One side of a drone's tail fin has to be covered over 308 mm of its length, where the symmetric section's chord falls from 165 to 117 mm and its half thickness from 10.7 to 7.8 mm, while its leading edge sweeps 88 mm aft. Measured from the lower end, a ruddervator hinges 116 mm behind the leading edge there and 88 mm behind it at the upper end, and a servo has its arm 70 mm up and 52 mm ahead of the hinge, measured square to the hinge line; the servo is reached from this side through a cover of 61.2 x 56.2 mm, which lies square to that line and extends 39.6 mm ahead of the arm, 21.6 mm behind it and 41.6 mm toward the lower end. The fin carries 40 N in a pull-up, stands in sun and drizzle far behind the centre of gravity, and 120 of these covers are needed a year.

Mass this far aft has to be balanced in the nose, so the skin is thin: 0.8 mm polycarbonate, about 27 g. Vacuum forming suits the shallow, open shape, and paint protects it from the sun.

The skin ends 1 mm ahead of the hinge line along its whole length, so that nothing fouls the ruddervator. The servo's opening is routed to 62 x 57 mm, which leaves 0.4 mm round the cover. Behind it, 29 mm of skin remain up to the hinge edge, so the opening does not break into that edge. The edge at the nose stops 0.075 mm short of the fin's middle plane, to leave room for glue against the opposite skin.

The part in CadQuery (millimetres):

```python
"""Left inner fin skin. x runs aft and y up the fin: the skin's lower end lies at y = 26, with its leading edge at x = 1148.4. z = 0 is the fin's middle plane, and this skin lies below it."""

import math
import cadquery as cq

SKIN = 0.8
SEAM = 0.075
EDGE = 0.8  # half the trailing edge
FIN_NOSE, FIN_END, FIN_HINGE = (1141, 0.285), (1310, 0.128), (1259, 0.196)  # x at the boom, and sweep
FIN_SKIN = (26, 334)
TAIL_ROD = 52
TAIL_SERVO = 86
SERVO_HATCH = ((-40, -42, 4), (22, -42, 4), (22, 15, 3), (-40, 15, 3))
HEIGHT, CREST, STRAIGHT = 0.06, 0.3, 0.62


def station(line, y):
    return line[0] + line[1] * y


def arch(f, chord):
    """Height of a convex surface at the fraction f of the chord: round nose, crest, and a straight run to the trailing edge."""
    if f < CREST:
        s = math.sqrt(f / CREST)
        return (HEIGHT * chord + EDGE) * (1.15 * s + 0.7 * s ** 2 - 0.85 * s ** 3)

    def fall(g):
        return (min(g, STRAIGHT) - CREST) ** 2 + 2 * (STRAIGHT - CREST) * max(g - STRAIGHT, 0)

    return HEIGHT * chord * (1 - fall(f) / fall(1)) + EDGE


def section(y, wall=0.0):
    """The fin's section at y; with a wall, the room inside."""
    nose = station(FIN_NOSE, y)
    chord = station(FIN_END, y) - nose

    def curve(s):
        return chord * s * s, math.copysign(arch(s * s, chord), s)

    def point(s):
        (x, z), (x0, z0), (x1, z1) = curve(s), curve(s - 1e-4), curve(s + 1e-4)
        length = math.hypot(x1 - x0, z1 - z0)
        return x + wall * (z1 - z0) / length, z - wall * (x1 - x0) / length

    high = math.sqrt(STRAIGHT)
    steps = [-high * k / 9 for k in range(9, 0, -1)] + [high * k / 14 for k in range(15)]
    last = math.sqrt(1 - (1 + (wall - 0.7) * 10) / chord) if wall > 0 else 1
    return (
        cq.Workplane("XZ", origin=(nose, y, 0))
        .spline([point(s) for s in steps], parameters=steps)
        .lineTo(*point(last))
        .lineTo(*point(-last))
        .close()
        .val()
    )


def fin_solid(y0, y1, wall=0.0):
    return cq.Workplane(obj=cq.Solid.makeLoft([section(y, wall) for y in (y0, y1)], True))


def hinge_point(y):
    x, nose = station(FIN_HINGE, y), station(FIN_NOSE, y)
    chord = station(FIN_END, y) - nose
    return cq.Vector(x, y, arch((x - nose) / chord, chord))


def bay_opening():
    """The servo hatch, seen along z."""
    # Under the hinge, level with the servo's shaft: y along the hinge, x along the pushrod
    hinge = hinge_point(TAIL_SERVO)
    way = hinge_point(TAIL_SERVO + 100) - hinge
    aft = way.cross(cq.Vector(0, 0, 1))
    bay = cq.Plane(origin=hinge, xDir=aft, normal=aft.cross(way))
    corners = [bay.toWorldCoords((x - TAIL_ROD, y, -9 - hinge.z)) for x, y, _ in SERVO_HATCH]
    return (
        cq.Workplane("XY", origin=(0, 0, -60))
        .polyline([(p.x, p.y) for p in corners])
        .close()
        .extrude(120)
        .edges("|Z")
        .filter(lambda e: e.Center().y < TAIL_SERVO)
        .fillet(SERVO_HATCH[0][2])
        .edges("|Z")
        .filter(lambda e: e.Center().y > TAIL_SERVO)
        .fillet(SERVO_HATCH[2][2])
    )


y0, y1 = FIN_SKIN
gap0, gap1 = y0 - 10, y1 + 10
rudder_gap = (
    cq.Workplane("XY", origin=(0, 0, -60))
    .polyline([
        (station(FIN_HINGE, gap0) - 1, gap0),
        (station(FIN_END, gap0) + 20, gap0),
        (station(FIN_END, gap1) + 20, gap1),
        (station(FIN_HINGE, gap1) - 1, gap1),
    ])
    .close()
    .extrude(120)
)
lower_half = cq.Workplane("XY", origin=(-10, y0 - 5, -60)).box(
    1510, y1 - y0 + 10, 60 - SEAM, centered=False
)

result = (
    fin_solid(y0, y1)
    .cut(fin_solid(y0 - 1, y1 + 1, SKIN))
    .intersect(lower_half)
    .cut(rudder_gap)
    .cut(bay_opening())
)
```
